Between the upper shell and the case of a greased gear unit, this seal keeps out dust and splashing water. It goes round a spigot of 57.2 x 26.2 mm with 1 mm corners, interrupted for 10.4 mm in the middle of one short side, and is shut between two flat faces that stop 1.0 mm apart. An outer wall, 59.4 x 28.4 at its mouth, surrounds only the upper half of that height; the lower half is open to the outside, and 20,000 seals are needed a year.

The gap is fixed at 1.0 mm by the shells, so the free height alone sets the squeeze. At 1.3 it is 23%, enough to take up moulding errors without heavy screw force.

The section is an upright oval, 1.0 wide. Its area is about 1.1 mm², and the space between the faces is about 1.2 mm², including the open seam, so the rubber has somewhere to go.

The loop is compression moulded to the spigot's outline, not cut from cord: it has no joint to leak, and its corners lie flat. Its shape also helps it to hold its line where the spigot is interrupted. Nitrile suits the grease inside.

CAD program (FreeCAD, mm):

```python
"""Top seal."""

import FreeCAD as App
import Part
from FreeCAD import Vector

HOUSE_L, HOUSE_W = 55.6, 24.6  # room in the top cover
SPIGOT_T = 0.8
SEAL_H = 1.3
TOP_SEAL_W = 1
SPIGOT_L, SPIGOT_W = HOUSE_L + 2 * SPIGOT_T, HOUSE_W + 2 * SPIGOT_T
length = SPIGOT_L
width = SPIGOT_W
corner = 1
across = TOP_SEAL_W

# centre line of the seal: corner radius and corner centres
radius = corner + across / 2
x = (length + across) / 2 - radius
y = (width + across) / 2 - radius
centres = [Vector(x, y, 0), Vector(-x, y, 0), Vector(-x, -y, 0), Vector(x, -y, 0)]

# upright slot section, one corner radius out from the Z axis
inner, outer = radius - across / 2, radius + across / 2
flat = (SEAL_H - across) / 2
p1 = Vector(inner, 0, -flat)
p2 = Vector(inner, 0, flat)
p3 = Vector(outer, 0, flat)
p4 = Vector(outer, 0, -flat)
section = Part.Face(Part.Wire([
    Part.LineSegment(p1, p2).toShape(),
    Part.Arc(p2, Vector(radius, 0, SEAL_H / 2), p3).toShape(),
    Part.LineSegment(p3, p4).toShape(),
    Part.Arc(p4, Vector(radius, 0, -SEAL_H / 2), p1).toShape(),
]))

# each corner bend, with the straight run that leads into it
pieces = []
for i, centre in enumerate(centres):
    profile = section.rotated(Vector(0, 0, 0), Vector(0, 0, 1), 90 * i).translated(centre)
    pieces.append(profile.revolve(centre, Vector(0, 0, 1), 90))
    pieces.append(profile.extrude(centres[i - 1] - centre))

seal = pieces[0].multiFuse(pieces[1:]).removeSplitter()

result = seal
Part.show(result)
```
